The frame is the fixed face behind a robot's two cabin doors. Datum: floor, centreline, wheel axle; front −y.

- Upper cabin tray: mouth at y −178, outside 315 wide, z 560 to 900, 3 thick, corners 16. The joint must be watertight and hold back a spill 9 deep.
- Lower tray: 315 wide, z 267 to 509, corners 16. It must draw out forward through the frame.
- A deck between the trays has its front at y −178, with M4 threads at x ±60, z 536.
- The lower door slides past at y −217, and its round corners lead back to x ±176 inside. Nothing may drop between it and that deck.
- Door arms pass from x 172 outward, z 308 to 849. In front of the frame, the lower door's arms reach in to x 162.2. The upper door's arms, at x 188 to 189.5, are let down from above at assembly, so their way stays free above z 849 too.
- Deck below: top z 257. Sill: top z 267, open within x ±186.5. Top plate: underside z 902, slots 23 × 3.6 at x ±100, y −179.5.
- A cable socket 8.4 × 6.8 passes at x −172.5, z 275.5.

2,000 a year.

One ABS moulding, a 3 mm plate with its front at y −181, covers everything round the two mouths. ABS can be cemented to a tray of the same plastic, which gives the watertight joint.

The upper opening is 309 mm wide and starts at z 572. That is 9 mm above the tray's floor, so the frame itself is the dam. The lower opening is 1 mm larger all round than its tray, which can draw out.

Between them a hollow ledge, 52 mm high with 3 mm walls, reaches forward to y −214. It closes the space before the deck to 3 mm from the lower door. Alone, that lets a key card through, and at the ledge's ends, where the lower door's arms run, up to 17 mm stay open. So a self-adhesive brush strip, bought trimmed to the door's inside, is stuck round the ledge, up to the plate at both ends, before the door is hung. It sits at z 547 to 553, which the door covers both shut and open. With its back, 1 mm thick, it is 4 mm deep in front and rises to 18 mm at the ends, so it meets the door all along. The back stays nearly 2 mm clear of the door and its arms, and the bristles bend aside as the arms pass. Two screws sit in deep wells in the ledge, under plugs.

At the sides the plate steps back to x ±172 where the arms run. Two tabs on top enter the top plate's slots and hold that end without screws. The melt has far to flow in 3 mm, so each upright is fed at its back.

CAD program (FreeCAD, mm):

```python
"""Door frame."""

import math
import FreeCAD as App
import Part
from FreeCAD import Vector

WIDTH, LENGTH, CORNER = 396, 466, 50
HALF_L = LENGTH / 2
WALL, SEAM, DRAFT = 3, 0.5, 0.6
SILL_Z = 267
WING_Y = HALF_L - CORNER  # where doors and rear panel end
CLEAR = {3: 3.4, 4: 4.5, 6: 6.6, 8: 9}  # ISO 273 medium clearance holes
DECK_Z, DECK_T, MID_Z, HEAD_Z = 252, 5, 560, 902
DECK_TOP = DECK_Z + DECK_T
FACE_Y = 2 - WING_Y  # front of the door frame
MOUTH_Y = FACE_Y + WALL
LINER_T = 3
LINER_W = 315
LINER_R = 16
LINER_PAD_T = 10
LINER_Z = {"lower": (DECK_TOP + LINER_PAD_T, 509), "upper": (MID_Z, 900)}  # 27 and 40 litres with the room behind the doors
LINER_PLAY = 1
DAM_H = 9
OPENING_TOP, DIVIDER_Z, DIVIDER_Y, DIVIDER_SCREW_X = 890, (511, MID_Z + LINER_T), -214, 60
SLOT_X, SLOT_Z = (172, 190.5), (308, 849)  # the two slots that the door arms run in
SLIT = 4
TAB_X, WELL_D, PLUG_D = 100, 10, 13
SHAFT_Z = 536
EDGE_SOCKET = (-172.5, 275.5)
EDGE_BOSS = (8.4, 6.8)


def level(z):
    """Profile in x and y; extrudes upward."""
    return App.Placement(Vector(0, 0, z), App.Rotation())


def facing(y):
    """Profile in x and z; extrudes toward the front."""
    return App.Placement(Vector(0, y, 0), App.Rotation(Vector(1, 0, 0), 90))


def beside(x):
    """Profile in y and z; extrudes to the right."""
    return App.Placement(Vector(x, 0, 0), App.Rotation(Vector(1, 1, 1), 120))


def lean(height, angle=DRAFT):
    return height * math.tan(math.radians(angle))


def outline(plane, points, height):
    """An extruded polygon; a third number on a corner is its own radius."""
    corners = [Vector(p[0], p[1], 0) for p in points]
    runs = []  # start and end of each corner, and the arc between them
    for i, corner in enumerate(corners):
        radius = points[i][2] if len(points[i]) > 2 else 0
        if not radius:
            runs.append((corner, corner, None))
            continue
        back = (corners[i - 1] - corner).normalize()
        ahead = (corners[(i + 1) % len(corners)] - corner).normalize()
        half = back.getAngle(ahead) / 2
        reach = radius / math.tan(half)
        start, end = corner + back * reach, corner + ahead * reach
        middle = corner + (back + ahead).normalize() * (radius / math.sin(half) - radius)
        runs.append((start, end, Part.Arc(start, middle, end).toShape()))
    edges = []
    for i, (start, end, arc) in enumerate(runs):
        if arc:
            edges.append(arc)
        edges.append(Part.LineSegment(end, runs[(i + 1) % len(runs)][0]).toShape())
    solid = Part.Face(Part.Wire(edges)).extrude(Vector(0, 0, height))
    solid.Placement = plane
    return solid


def span(plane, u0, u1, v0, v1, height, r):
    return outline(plane, [(u0, v0, r), (u1, v0, r), (u1, v1, r), (u0, v1, r)], height)


def mirrored(half):
    """The corners of a symmetric outline from those of its right half."""
    return half + [(-p[0], *p[1:]) for p in half[::-1]]


def well(x, z):
    """Sunk seat for an M4 screw, as boss and bore: the seat's underside lies at the mouth of the frame, and the well's mouth, which takes a plug, at the front of the divider."""
    depth = MOUTH_Y - DIVIDER_Y
    seat, mouth = Vector(x, MOUTH_Y, z), Vector(x, DIVIDER_Y, z)
    front, back = Vector(0, -1, 0), Vector(0, 1, 0)
    r = (WELL_D + 2.8) / 2
    boss = Part.makeCone(r, r + lean(depth - 2), depth - 2, seat, front)
    bore = Part.makeCone(WELL_D / 2, WELL_D / 2 - lean(depth - WALL), depth - WALL, mouth, back)
    plug = Part.makeCylinder((PLUG_D + 0.4) / 2, 1, mouth, back)
    hole = Part.makeCylinder((CLEAR[4] + 1) / 2, WALL, seat, front)
    return boss, [bore, plug, hole]


def divider_body(inset, y):
    """The hollow ledge of the door frame between the two cabins."""
    half, front, (z0, z1) = LINER_W / 2 + 2 - inset, DIVIDER_Y + inset, DIVIDER_Z
    drop = lean(y - front, 1)
    plan = outline(level(z0), mirrored([(half, y), (half - drop, front, 14 - inset)]), z1 - z0)
    side = outline(beside(-WIDTH), [(y, z0 + inset), (y, z1 - inset), (front, z1 - inset - drop), (front, z0 + inset + drop)], 2 * WIDTH)
    return plan.common(side)


inner, outer, top = SLOT_X[0], SLOT_X[1] - SEAM, HEAD_Z - SEAM
edge = [(inner, DECK_TOP + SEAM), (inner, SILL_Z + SEAM), (outer, SILL_Z + SEAM), (outer, SLOT_Z[0]), (inner, SLOT_Z[0], 1), (inner, SLOT_Z[1], 1),
        (SLOT_X[1] - SLIT, SLOT_Z[1]), (SLOT_X[1] - SLIT, top), (TAB_X + 10, top), (TAB_X + 10, top + 7, 2), (TAB_X - 10, top + 7, 2), (TAB_X - 10, top)]
frame = outline(facing(MOUTH_Y), mirrored(edge), WALL)
for wider, z0, z1 in ((LINER_PLAY, LINER_Z["lower"][0] - LINER_PLAY, LINER_Z["lower"][1] + LINER_PLAY), (-LINER_T, MID_Z + LINER_T + DAM_H, OPENING_TOP)):
    frame = frame.cut(span(facing(MOUTH_Y), -LINER_W / 2 - wider, LINER_W / 2 + wider, z0, z1, WALL, LINER_R + wider))
u, v = EDGE_SOCKET
w, h = EDGE_BOSS[0] / 2 + LINER_PLAY, EDGE_BOSS[1] / 2 + LINER_PLAY
frame = frame.cut(span(facing(MOUTH_Y), u - w, u + w, v - h, v + h, WALL, 2.5))
frame = frame.fuse(divider_body(0, MOUTH_Y)).removeSplitter()  # a brush strip is stuck round it at z 547 to 553, above the plugs
frame = frame.cut(divider_body(WALL, MOUTH_Y))
for x in (-DIVIDER_SCREW_X, DIVIDER_SCREW_X):
    boss, bores = well(x, SHAFT_Z)
    frame = frame.fuse(boss)
    for bore in bores:
        frame = frame.cut(bore)

result = frame.removeSplitter()
Part.show(result)
```
